A level plate hangs under a grinder's index table and carries three chuck motors. Measure from the table's axis.

- Posts: six, M10, on a 500 mm circle, from 0°.
- Chuck shafts: radius 210, at -90, 30 and 150°. Each has a 119 mm pulley above the plate and a union, reaching 48 mm out, over which the plate is fitted.
- Motors: below the plate, 193.7 mm from their chuck, 130° from its outward radius. Pilot 70 mm, four M5 screws on 90 mm, the first at 15° from that radius, up into a loose tapped plate, 80 mm square with a 50 mm hole, that lies on this one; 44 mm pulley on top. Belts need 6 mm of take-up.
- Union stays: two M5 screws, 18 apart, 82 mm from each chuck at 230°.
- Slip-ring hanger: two M5 screws on 224 mm, at 0 and 180°.

Belts are felt and changed from below. Each pulls up to 350 N. The place is dry. Thirty a year.

Nearly everything asked of this plate is an opening in the right place, so it is laser cut from 9.5 mm S235, tapped and zinc plated. That thickness gives the M5 threads almost two diameters of length, so stays and hanger need no nuts.

Each motor's pilot sits in a slot 70.3 mm wide and 76.3 mm long, pointing at its chuck, which gives the 6 mm of take-up. The screw openings are 11 mm wide, so the M5 screws can follow. A motor can also come down with its 44 mm pulley on.

Round each chuck's axis a mouth 132 mm wide runs out to the rim. It clears the 119 mm pulley by 6.5 mm a side and lets the union through. A second window, 80 mm wide, reaches 125 mm toward the motor, so a hand gets to the belt. Left sharp from the laser, the edges of both windows can cut that hand, so they and the rim are broken by 0.2 mm on both faces before plating. The 550 mm outside leaves 19.5 mm of metal beyond the post holes. The middle has a 70 mm hole.

The part in CadQuery (millimetres):

```python
"""Drive plate."""

import math
import cadquery as cq

PLATE_10 = 9.53
EDGE_BREAK = 0.2  # cut edges that a hand meets
CLEAR = {3: 3.4, 4: 4.5, 5: 5.5, 6: 6.6, 8: 9, 10: 11, 12: 13.5, 16: 17.5}
CHUCK_R = 210
STATIONS = (-90, 30, 150)
BELT_SPAN = 193.7
BELT_ANGLE = 130
MOTOR_TURN = -30
DRIVE_PLATE_D = 550
DRIVE_POST_PCD = 500
BELT_TAKE_UP = 6
SERVO_PILOT = 70
SERVO_PCD = 90
CHUCK_STAY_ANGLE = 230
PULLEY_WINDOW, BELT_WINDOW = 132, (80, 85)  # in the drive plate; the second: width, and how far the centre of its round end lies toward the motor
HANGER_REACH = 122


def polar(radius, angle):
    return (radius * math.cos(math.radians(angle)), radius * math.sin(math.radians(angle)))


CHUCK_STAY_SCREWS = [(82, -9), (82, 9)]
MOTOR_AT = polar(BELT_SPAN, BELT_ANGLE)  # from its chuck

pilot, notch = SERVO_PILOT + 0.3, 5 + BELT_TAKE_UP
plate = (
    cq.Workplane("XY")
    .circle(DRIVE_PLATE_D / 2)
    .circle(70 / 2)
    .extrude(PLATE_10)
    .pushPoints([(HANGER_REACH - 10, 0), (10 - HANGER_REACH, 0)])
    .circle(5 / 2)
    .cutThruAll()
    .polarArray(DRIVE_POST_PCD / 2, 0, 360, 6)
    .circle(CLEAR[10] / 2)
    .cutThruAll()
)

# the openings of one chuck, at angle 0
openings = (
    cq.Workplane("XY", origin=(CHUCK_R, 0, 0))
    # the belt is felt and changed through these two, from below
    .pushPoints([(PULLEY_WINDOW / 2, 0)])
    .slot2D(2 * PULLEY_WINDOW, PULLEY_WINDOW)
    .extrude(PLATE_10)
    .pushPoints([polar(BELT_WINDOW[1] / 2, BELT_ANGLE)])
    .slot2D(sum(BELT_WINDOW), BELT_WINDOW[0], BELT_ANGLE)
    .extrude(PLATE_10)
    # the motor slides in it to tension the belt
    .pushPoints([MOTOR_AT])
    .slot2D(pilot + BELT_TAKE_UP, pilot, BELT_ANGLE)
    .extrude(PLATE_10)
)
for diagonal in (45, 135):
    openings = (
        openings.pushPoints([MOTOR_AT])
        .slot2D(SERVO_PCD + notch, notch, diagonal + MOTOR_TURN)
        .extrude(PLATE_10)
    )
stay_holes = (
    cq.Workplane("XY", origin=(CHUCK_R, 0, 0))
    .transformed(rotate=(0, 0, CHUCK_STAY_ANGLE))
    .pushPoints(CHUCK_STAY_SCREWS)
    .circle(5 / 2)
    .extrude(PLATE_10)
)

for station in STATIONS:
    for cutter in (openings, stay_holes):
        plate = plate.cut(cutter.rotate((0, 0, 0), (0, 0, 1), station))

# the rim and the windows that a hand goes through are one outline
outline = [edge for face in plate.faces("|Z").vals() for edge in face.outerWire().Edges()]
plate = plate.newObject(outline).chamfer(EDGE_BREAK)

result = plate
```
